A servo needs a one-sided lever that turns its shaft's motion into the pull of a link.

- The shaft ends in a spline: 25 teeth, module 0.18, 30°, 4.95 mm over the tips and 4.16 at the roots, 3 mm long. Its grooves run out in the lowest 0.7 mm.
- Below the spline is the fixed case, which the lever must not touch.
- An M2.5 x 4 screw, head 5 x 1.7, holds the lever; the shaft's thread is 3.6 deep from its tip.
- Links are 1 mm wires. Offer several points between about 10 and 18 mm from the axis.
- Worst load: 0.74 N m, either way, at any of those points.
- No play on the spline, yet the owner must be able to push it on by hand.
- 3,000 a year; it's used outdoors in dry weather.

Fitting by hand without play calls for a material that gives a little, so I mould the lever in PA6 with 30 % glass. The socket is 0.02 mm smaller than the spline.

It is 2.7 mm deep on a 3 mm spline, so the lever stops on the shaft's tip and stays 0.3 clear of the case. A cone at its mouth clears the grooves' run-out. Above the socket 1.2 mm of nylon remains under the screw's head, which leaves 2.8 mm of the screw in the thread.

The arm is 1.7 mm thick and tapers from the 7.6 mm hub to a 2.6 mm tip radius. With the link in the outermost hole, the bending at the hub's edge is 590 N mm / 14.3 mm³ = 41 MPa, which this nylon carries. Four 1.1 mm holes lie at 9.8, 13, 16 and 18.6 mm. Holes of 1 mm would be no larger than the wires, so a link would not go in freely or would bind as the lever swings; the extra 0.1 mm leaves it free to turn. The mould parts under the arm, and the hub below it has 1° of draft.

The part in build123d (millimetres):

```python
"""Single horn."""

from math import acos, cos, pi, radians, sin, tan
from build123d import *

SPLINE_TEETH, SPLINE_MODULE, SPLINE_ANGLE, SPLINE_FORM = 25, 0.18, 30, (1, 1.2)
SPLINE_D = 4.95
HORN_H, HORN_HUB_D, HORN_ARM_T, HORN_EDGE, HORN_DRAFT = 4.5, 7.6, 1.7, 0.4, 1
SOCKET_DEPTH, SOCKET_GRIP = 2.7, 0.02  # the socket is this much smaller than the spline, and pushes on without play
HORN_BORE, RECESS_D, RECESS_DEPTH, LINK_HOLE = 2.7, 5.4, 0.6, 1.1  # a link's 1 mm wire turns freely in its hole
SINGLE_ARM, SINGLE_HOLES = (21, 2.6), (9.8, 13, 16, 18.6)  # reach and tip radius; radii of the link holes
PAD_R = 8.3
ON_FLOOR = (Align.CENTER, Align.CENTER, Align.MIN)


def level(z):
    return Plane.XY.offset(z)


def polar(r, angle):
    return r * cos(angle), r * sin(angle)


def bore(x, d, z0, z1, lead=0.0):
    """Cuts an upright hole on the centre plane from its mouth z0 to z1."""
    way = 1 if z1 > z0 else -1
    with Locations(Plane((x, 0, z0), z_dir=(0, 0, way))):
        Cylinder(d / 2, abs(z1 - z0), align=ON_FLOOR, mode=Mode.SUBTRACT)
        if lead:
            Cone(d / 2 + lead, d / 2, lead, align=ON_FLOOR, mode=Mode.SUBTRACT)


def tooth_circles(module, teeth, shift, form):
    """The radii of root and tip."""
    addendum, dedendum = form
    return module * (teeth / 2 + shift - dedendum), module * (teeth / 2 + shift + addendum)


def toothed(module, teeth, shift, form, pressure, backlash=0.0, grown=0.0):
    """An involute outline with a tooth on +X and one full radius in each root; grown moves it outward all round."""
    alpha = radians(pressure)
    base = module * teeth / 2 * cos(alpha)
    root, tip = (r + grown for r in tooth_circles(module, teeth, shift, form))
    thick = module * (pi / 2 + 2 * shift * tan(alpha)) - backlash + 2 * grown / cos(alpha)

    def roll(r):
        return acos(min(base / r, 1))

    def half(r):
        return thick / (module * teeth) + tan(alpha) - alpha - tan(roll(r)) + roll(r)

    foot = root
    for _ in range(30):  # finds where the root's radius runs into the flank
        gap = pi / teeth - half(foot)
        foot += root - foot * (cos(roll(foot)) - sin(gap)) / cos(roll(foot) + gap)
    radii = [foot + (tip - foot) * t for t in (0, 0.1, 0.3, 0.6, 1)]
    with BuildSketch() as plan:
        with BuildLine():
            for k in range(teeth):
                middle, following = 2 * pi * k / teeth, 2 * pi * (k + 1) / teeth
                for side in (-1, 1):
                    Spline(*[polar(r, middle + side * half(r)) for r in radii])
                ThreePointArc(*[polar(tip, middle + side * half(tip)) for side in (-1, 0, 1)])
                ThreePointArc(polar(foot, middle + half(foot)), polar(root, middle + pi / teeth), polar(foot, following - half(foot)))
        make_face()
    return plan.sketch


SPLINE_SHIFT = (SPLINE_D / SPLINE_MODULE - SPLINE_TEETH) / 2 - SPLINE_FORM[0]


def spline_outline(grown=0.0):
    return toothed(SPLINE_MODULE, SPLINE_TEETH, SPLINE_SHIFT, SPLINE_FORM, SPLINE_ANGLE, grown=grown)


def arm_outline(arm, root_r, angles):
    """Arms of a reach and tip radius that taper from root_r at the hub."""
    reach, tip_r = arm
    lean = acos((root_r - tip_r) / (reach - tip_r))
    (x0, y0), (x1, y1) = polar(root_r, lean), polar(tip_r, lean)
    with BuildSketch() as plan:
        Circle(root_r)
        for angle in angles:
            with Locations(Rot(0, 0, angle)):
                Polygon((x0, -y0), (reach - tip_r + x1, -y1), (reach - tip_r + x1, y1), (x0, y0), align=None)
                with Locations((reach - tip_r, 0)):
                    Circle(tip_r)
    return plan.sketch


arms = [(SINGLE_ARM, HORN_HUB_D / 2, [0], SINGLE_HOLES)]
pad = 0.0

parting, top = HORN_H - HORN_ARM_T, HORN_H + pad
with BuildPart() as part:
    with BuildSketch(level(parting)) as plan:
        Circle(HORN_HUB_D / 2)
        for arm, root_r, angles, _ in arms:
            add(arm_outline(arm, root_r, angles))
    extrude(amount=top - parting)
    fillet(part.edges().group_by(Axis.Z)[-1], HORN_EDGE)
    if pad:
        with BuildSketch(level(HORN_H)):
            with GridLocations(4 * PAD_R, 0, 2, 1):
                Rectangle(3 * PAD_R, HORN_HUB_D)
            Circle(PAD_R, mode=Mode.SUBTRACT)
        extrude(amount=pad, mode=Mode.SUBTRACT)
    Cone(HORN_HUB_D / 2 - parting * tan(radians(HORN_DRAFT)), HORN_HUB_D / 2, parting, align=ON_FLOOR)
    fillet(part.edges().group_by(Axis.Z)[0], HORN_EDGE)
    extrude(spline_outline(-SOCKET_GRIP / 2), amount=SOCKET_DEPTH, mode=Mode.SUBTRACT)
    Cone(SPLINE_D / 2 + 0.1, SPLINE_D / 2 - 0.5, 0.6, align=ON_FLOOR, mode=Mode.SUBTRACT)
    bore(0, RECESS_D, top, HORN_H - RECESS_DEPTH)
    bore(0, HORN_BORE, top, 0)
    with Locations(*[polar(r, radians(angle)) for _, _, angles, holes in arms for angle in angles for r in holes]):
        Cylinder(LINK_HOLE / 2, top, align=ON_FLOOR, mode=Mode.SUBTRACT)

result = part.part
```
